One axle, two jobs: on each track of the mower it carries the two bogie wheels, and also the pivot about which the bogie rocks. I want a single part number.

Sizes run from the track's middle. At a wheel, the spacers that reach through the bearings, 2.5 mm into each end of the sleeve, have bores of 20 mm, and the rocker plates outside it have holes of 20.4 mm with outer faces at 68 mm each side. At the pivot, the journals have bores of 20 mm and end at 68.3 mm.

Each stack must be clamped from both ends with about 30 kN and stay tight under vibration. The axle itself does not turn. A wheel may load it with 1,650 N, shared by two bearings centred 35 mm out and carried by plates centred 64 mm out.

It works in mud. A dealer must be able to undo it with ordinary spanners. 1,800 a year.

The two stacks differ by only 0.3 mm a side, so one length serves both. The axle is a plain stud with an M20 thread at each end, for a washer and a lock nut.

Washer and nut take 3 + 24 = 27 mm. I let the axle run 30 mm past the 68 mm face, so it is 196 mm long and the nut's locking ring is fully engaged in either place. The threads are 32 mm long: they start 2 mm inside the plate, so the nut never runs out of thread.

The diameter is 19.98 mm, to slide through the 20 mm bores. Bending is 825 N × 29 mm = 24 N m, or 31 MPa. The clamp force puts 30,000/245 = 122 MPa on the thread. C45 carries both with room for shocks.

It is turned from bar, with 2 mm chamfers to find the bores.

CAD program (CadQuery, mm):

```python
"""Bogie axle."""

import cadquery as cq

CHANNEL_W = 116
ROCKER_T = 8
ROCKER_GAP = 2
AXLE_D = 20
AXLE_FIT = 0.02
BOGIE_CLAMP = CHANNEL_W / 2 + ROCKER_GAP + ROCKER_T
AXLE_TIP = 30


def axle(d, half):
    return (
        cq.Workplane("XY")
        .circle((d - AXLE_FIT) / 2)
        .extrude(half, both=True)
        .faces("|Z")
        .edges()
        .chamfer(d / 10)
    )


result = axle(AXLE_D, BOGIE_CLAMP + AXLE_TIP)
```
